- Catches leaks under the upper of two wet process chambers and leads them rearward, away from the chamber and mains parts below.
- Datum: rear face of the cabinet frame, level with the tops of three 30 mm cross tubes that support the pan. Their axes lie 15, 190 and 729 mm forward.
- Leak: up to 8 l/min of deionized water. The foremost drips fall 763 mm forward of the datum.
- A gutter reaches from the datum 70 mm rearward, its rim level with the tube tops.
- Room: 398 mm between the chamber's tracks. The front panel's back is 789 mm forward at the datum's level and leans rearward 10°.
- The chamber slides out rearward over the pan; its cross plates pass 17.5 mm above the tubes over the full width, a pipe hanger in the middle 4 mm.
- Technicians reach in from behind with bare hands.
- 60 a year.

Water may leave this pan only at the back, so the sheet is folded up on three sides and left open at the rear. It is 1.5 mm 304, laser-cut, folded and welded to the tubes; the front corners are welded tight.

- **Length, 792 mm:** the front flange stands 17 mm ahead of the foremost drips and 4 mm clear of the panel. The open end reaches 10 mm over the gutter.
- **Width, 392 mm:** this leaves 3 mm to each track.
- **Height, 16 mm:** the chamber's cross plates slide over the side flanges with 1.5 mm to spare, so it can't be much higher. It is enough: 8 l/min over 389 mm is 0.00034 m²/s, which leaves a level edge about 2.3 mm deep ((q²/g)^(1/3)).
- **Edges:** the flange tops and the open end are broken by 0.3 mm, because hands reach in there. The two rear top corners of the side flanges are rounded to 5 mm in the laser-cut outline and broken by 0.3 mm like the rest. Left square, each would be a point with a sharp 1.5 mm edge across the sheet, just where a hand comes in.

CAD program (FreeCAD, mm):

```python
"""Drip pan. Lies between the tracks and starts behind the panel, ahead of the foremost drips; its front corners are welded tight, and it is open at the rear.

The origin is on the underside, in the middle of the open end, 10 mm rearward of the frame's rear face; the front is toward -Y.
"""

import FreeCAD as App
import Part
from FreeCAD import Vector

PAN = (392, 792, 16)
PAN_T = 1.5
DEBURR = 0.3  # on the cut edges of sheet that a hand meets
CORNER_R = 5  # on the rear top corners of the side flanges, where a hand comes in
SIDES = (-1, 1)


def trough(width, run, height, radius, z):
    """A block along Y, centred on the origin, with its two long lower edges rounded."""
    block = Part.makeBox(width, run, height, Vector(-width / 2, -run / 2, z))
    lower = [e for e in block.Edges
             if abs(e.CenterOfMass.z - z) < 0.01 and abs(e.CenterOfMass.y) < 0.01]
    return block.makeFillet(radius, lower)


def channel(width, run, height, t):
    """A sheet bent to a U with an inside radius of one thickness."""
    return trough(width, run, height, 2 * t, 0).cut(trough(width - 2 * t, run, height - t, t, t))


def folded_pan(width, length, height, t):
    """A sheet with four flanges folded up and a relief at each corner."""
    parts = []
    for angle, span, run in ((0, width, length), (90, length, width)):
        pieces = [channel(span, run - 4 * t, 3 * t, t)]
        wall = run - 2 * (t + 0.3)
        for side in SIDES:
            corner = Vector(side * (span - t) / 2 - t / 2, -wall / 2, 3 * t)
            pieces.append(Part.makeBox(t, wall, height - 3 * t, corner))
        parts += [p.rotated(Vector(0, 0, 0), Vector(0, 0, 1), angle) for p in pieces]
    return parts[0].multiFuse(parts[1:]).removeSplitter()


def flange_edges(pan):
    """The cut edges of a folded pan above its bends."""
    return [e for e in pan.Edges if e.CenterOfMass.z > 4 * PAN_T and e.Length > 2 * PAN_T]


width, length, height = PAN
pan = folded_pan(width, 2 * length, height, PAN_T)
rear = Part.makeBox(2 * width, 2 * length, 3 * height, Vector(-width, 0, -height))
pan = pan.cut(rear).removeSplitter().Solids[0]

rear_corners = [e for e in pan.Edges
                if abs(e.CenterOfMass.y) < 0.01 and abs(e.CenterOfMass.z - height) < 0.01]
pan = pan.makeFillet(CORNER_R, rear_corners)

open_end = [e for e in pan.Edges
            if abs(e.CenterOfMass.y) < 0.01 and e.CenterOfMass.z < 4 * PAN_T]
result = pan.makeChamfer(DEBURR, flange_edges(pan) + open_end)
Part.show(result)
```
